In the nose of a model helicopter a shelf carries the receiver (38 x 24 mm, 18 g) and the gyro (27 x 24 mm, 20 g) side by side on foam tape, and roofs the battery box below. It lies on three cross bars between side walls 60 mm apart; measured forward from the rear bar they stand at 0, 78 and 159 mm, each with a flat top and two M3 threads 15 mm either side of the centreline, and a post leaves 9 mm of room behind the rear bar. Foam blocks 50 mm long are glued underneath at 34 and 121 mm, and in inverted 3 g flight the packs press on them with 28 N in all; 300 are needed a year.

This is a flat shelf with a small load, so I rout it from 2 mm phenolic laminate, which doesn't conduct under the radio. One foam block sits near the middle of the 81 mm span. If it took the whole load, that would be 28 x 81 / 4 = 567 N mm, and on a section 59 x 2 mm that is 14 MPa, so it needs no ribs.

The width is 59 mm, which leaves 0.5 mm at each wall. Receiver and gyro together take 48 mm of it. The shelf is 177 mm long: it runs 6 mm past the rear bar, 3 mm short of the post, and 12 mm past the front one. Six 3.3 mm holes meet the bars' threads. The corners are rounded to 3 mm, and the rest stays plain so that tape and foam can stick anywhere.

The model, in CadQuery:

```python
"""Radio tray. x = 0 is the rotor mast and the nose points to -x, so the rear bar is at x = -101; the underside lies on z = 0."""

import cadquery as cq

CLEAR = {2: 2.2, 2.5: 2.8, 3: 3.3, 4: 4.4}
SHEET = 2
LOWER_IN = 30
TRAY_SCREW_Y = 15
RADIO_MEMBERS = [(x, 171.5) for x in (-101, -179, -260)]
start = -272
end = -95
width = 2 * LOWER_IN - 1
members = RADIO_MEMBERS

shelf = (
    cq.Workplane("XY")
    .center((start + end) / 2, 0)
    .rect(end - start, width)
    .extrude(SHEET)
    .edges("|Z")
    .fillet(3)
)
screws = (
    cq.Workplane("XY")
    .pushPoints([(x, s * TRAY_SCREW_Y) for x, _ in members for s in (-1, 1)])
    .circle(CLEAR[3] / 2)
    .extrude(SHEET)
)

result = shelf.cut(screws)
```
